A palletizing arm keeps its tool level through two links that meet at the elbow. Design the rocker that joins them. It hangs on the elbow pin and keeps its attitude while the arm moves.

Datum: the elbow axis and the rocker's inner face; x to the rear, y up.

- Elbow, at (0, 0): a flanged ball bearing, 4 × 9 × 4 mm, with a 1 mm flange.
- Top link, at (-28.5, 24.5), and rear link, at (35, 17.5): a flanged bearing each, 3 × 7 × 3 mm, with a 0.8 mm flange.
- All flanges face outward. The top link runs 4.3 mm from the datum and the rear link 7.3 mm, both 3 mm thick, and the lower arm lies 2 mm behind the datum.

Holding a 50 g load level takes only about 1 N in a link. A tool jammed by stalled drives can raise that to some 90 N. The rocker rides at the elbow, so weight counts. Dry indoor use, 300 a year.

With the nearest link at 4.3 mm and flanges of up to 1 mm, a 3 mm plate fits and leaves room for the flanges. It also matches the elbow bearing, whose body under the flange is 3 mm. I mill it from 3 mm sheet of aluminium 6061-T6.

The three seats are bored through, 0.01 mm under the bearings' size, with lead-ins on the outer face. All bearings then enter from one side and stop at their flanges. Round the seats stand eyes of 11, 9 and 7.5 mm radius. The smallest has 4 mm of wall on either side, or 24 mm² in all, so a straight pull of 90 N gives under 4 MPa.

The rear link, though, pulls 7.3 mm beside the plate's middle. That is 660 N mm on a section of 8 × 3² / 6 = 12 mm³, or up to 55 MPa more. PVC yields at about 50 MPa, so in PVC a jammed tool could bend the rear eye for good. Aluminium 6061-T6 yields at some 240 MPa, four times the 59 MPa that pull and bending make together. The rocker then weighs 11.5 g, where PVC would weigh 6 g. Aluminium also gives way far less round a bearing: the 0.03 mm that suits PVC would squeeze the outer rings and take up the bearings' play, hence the 0.01 mm.

Three points joined by a solid plate would carry idle weight in the middle. A three-cornered window leaves bars 7 to 10 mm wide. The thinnest has 21 mm² of section. At the rear eye the bars meet at only 33°, so a link can put 90 / sin 33° = 165 N into it, or some 8 MPa. The window follows the elbow's eye and its corners have a radius of 0.8 mm, which takes a fine cutter. On the outline, the corners between eyes and bars are blended to 1.5 mm.

The part in OpenSCAD (millimetres):

```openscad
// Bell crank.

$fn = 96;

REAR_EYE = [35, 17.5];  // rear link's pivot, from the elbow
FRONT_EYE = [-28.5, 24.5];  // top link's pivot, from the elbow
THIN = 3;
CORNER = 1.5;
LEAD_IN = 0.3;
PRESS = 0.01;  // in bored aluminium
F683_OUTER = 7;
F684_OUTER = 9;
BELL_HUB = 11;
BELL_FRONT = 9;
BELL_REAR = 7.5;
BELL_RIM = [[-30.5, 18], [-7, -2.5], [7, -1], [36, 12.5], [35.5, 24], [-27, 32.5]];
BELL_WINDOW = [[-24, 21.5], [-0.5, 4], [29, 17]];
BELL_WINDOW_CORNER = 0.8;
eps = 0.01;

// The bore that a bearing or a bush is pressed into.
function seat(outer) = outer - PRESS;

// A press seat for a bearing or a bush through a thin plate, with a lead-in on the outer face.
module bearing_seat(outer) {
    radius = seat(outer) / 2;
    translate([0, 0, -eps])
        cylinder(r = radius, h = THIN + 2 * eps);
    translate([0, 0, THIN - LEAD_IN])
        cylinder(r1 = radius, r2 = radius + LEAD_IN + eps, h = LEAD_IN + eps);
}

module window() {
    offset(r = BELL_WINDOW_CORNER)
        offset(delta = -BELL_WINDOW_CORNER)
            difference() {
                polygon(BELL_WINDOW);
                circle(BELL_HUB);
            }
}

module plan() {
    difference() {
        // round the inside corners where the rim meets the eyes and the hub
        offset(r = -CORNER)
            offset(delta = CORNER)
                union() {
                    polygon(BELL_RIM);
                    circle(BELL_HUB);
                    translate(FRONT_EYE) circle(BELL_FRONT);
                    translate(REAR_EYE) circle(BELL_REAR);
                }
        window();
    }
}

module bell() {
    difference() {
        linear_extrude(THIN) plan();
        bearing_seat(F684_OUTER);
        for (eye = [FRONT_EYE, REAR_EYE])
            translate(eye) bearing_seat(F683_OUTER);
    }
}

bell();
```
